Two hand-turned shafts enter our vacuum evaporator. Each needs a bonnet that guides and seals it, keeps it from being pulled out and stops it after 90°.

Measure from the seating face and the shaft's axis:
- Seat: 20 mm bore, 24.7 mm deep; three M3 holes on 28 mm.
- Shaft: 11.95 mm, with two 9 x 2 mm O-rings 10 and 17 mm below the face. Its 16 mm collar starts 22.2 mm below.
- PEEK bush at the outer end: 15.06 x 8 mm.
- Hub: underside 5.5 mm above the face, with a round-ended arc groove 8 mm wide, 3.6 mm deep, at 12.5 mm radius. When shut, its centreline runs from 81° to 189°, counted anticlockwise from one M3 hole. It opens anticlockwise.

Loads are 150 N sideways in motion and 6 N m against the stop. Nothing may be plated. Make 40 a year.

The bonnet is bearing seat, seal and stop in one, so I turn it from 304, which gives the O-rings a hard track without plating.

- The spigot is 19.95 mm across and 22 mm long. It ends 0.2 mm above the collar, so the shaft turns freely but can't be pulled out.
- Its own O-ring, 17 x 2 mm, has 1.5 mm of room in the 20 mm bore: 25 % squeeze.
- The 12.1 mm bore leaves the shaft's rings 1.55 mm, or 22 %.
- The flange is 4 mm thick with sunk screw heads, which leaves 1.5 mm under the hub.
- The stop is a curved lug opposite one screw, 7.5 mm wide, on a 20° centreline. With the hub's groove that gives 90° of travel.
- At the stop, 6 N m / 12.5 mm = 480 N. Over the lug's 77 mm² root that is 6 MPa of shear.

The model, in FreeCAD:

```python
"""Valve bonnet."""

import math

import FreeCAD as App
import Part
from FreeCAD import Vector

CLEAR = {2: 2.4, 3: 3.4, 4: 4.5, 5: 5.5, 6: 6.6, 8: 9}
SUNK_HEAD = 6.72
EDGE = 0.3
LEAD_IN = 0.8
LEFT = 180
STEM_PLAY = 0.05
BONNET_D, BONNET_T = 37, 4
SPIGOT_D, SPIGOT_L, BONNET_BORE, BONNET_PCD = 20, 22, 12.1, 28
BONNET_RING, BONNET_RING_DEPTH, SMALL_GROOVE_W = (17, 2), 17, 2.6
BUSH_L = 8
TOP_BUSH_D = 15
STOP_R = 12.5
STOP_W = 7.5
STOP_ARC = 20
STOP_H = 4.5


def polar(radius, angle, z=0):
    a = math.radians(angle)
    return Vector(radius * math.cos(a), radius * math.sin(a), z)


def circle_of(diameter, count, start=0):
    return [polar(diameter / 2, start + k * 360 / count) for k in range(count)]


BONNET_HOLES = circle_of(BONNET_PCD, 3)


def stop_arc(start, end, width, z):
    inner, outer = STOP_R - width / 2, STOP_R + width / 2
    middle = (start + end) / 2
    start_tip = polar(STOP_R, start, z) + polar(width / 2, start - 90)
    end_tip = polar(STOP_R, end, z) + polar(width / 2, end + 90)
    arcs = [
        Part.Arc(polar(outer, start, z), polar(outer, middle, z), polar(outer, end, z)),
        Part.Arc(polar(outer, end, z), end_tip, polar(inner, end, z)),
        Part.Arc(polar(inner, end, z), polar(inner, middle, z), polar(inner, start, z)),
        Part.Arc(polar(inner, start, z), start_tip, polar(outer, start, z)),
    ]
    return Part.Face(Part.Wire([arc.toShape() for arc in arcs]))


def stop_lug(z):
    return stop_arc(LEFT - STOP_ARC / 2, LEFT + STOP_ARC / 2, STOP_W, z)


def sunk_hole(position):
    down = Vector(0, 0, -1)
    top = position + Vector(0, 0, BONNET_T)
    hole = Part.makeCylinder(CLEAR[3] / 2, BONNET_T, top, down)
    # A 90 degree countersink is as deep as its radius
    sink = Part.makeCone(SUNK_HEAD / 2, 0, SUNK_HEAD / 2, top, down)
    return hole.fuse(sink)


def make_valve_bonnet():
    spigot = (SPIGOT_D - STEM_PLAY) / 2
    flange = BONNET_D / 2
    bore = BONNET_BORE / 2
    bush = TOP_BUSH_D / 2
    ring = BONNET_RING[0] / 2
    groove_low = -BONNET_RING_DEPTH - SMALL_GROOVE_W / 2
    groove_high = groove_low + SMALL_GROOVE_W

    # Half section: radius, height
    section = [
        (bore + LEAD_IN, -SPIGOT_L),
        (spigot - LEAD_IN, -SPIGOT_L),
        (spigot, -SPIGOT_L + LEAD_IN),
        (spigot, groove_low),
        (ring, groove_low),
        (ring, groove_high),
        (spigot, groove_high),
        (spigot, 0),
        (flange, 0),
        (flange, BONNET_T - EDGE),
        (flange - EDGE, BONNET_T),
        (bush + EDGE, BONNET_T),
        (bush, BONNET_T - EDGE),
        (bush, BONNET_T - BUSH_L),
        (bore, BONNET_T - BUSH_L),
        (bore, -SPIGOT_L + LEAD_IN),
    ]
    points = [Vector(r, 0, z) for r, z in section]
    profile = Part.Face(Part.makePolygon(points + points[:1]))
    bonnet = profile.revolve(Vector(0, 0, 0), Vector(0, 0, 1), 360)

    for position in BONNET_HOLES:
        bonnet = bonnet.cut(sunk_hole(position))

    lug = stop_lug(BONNET_T).extrude(Vector(0, 0, STOP_H))
    return bonnet.fuse(lug).removeSplitter()


result = make_valve_bonnet()
Part.show(result)
```
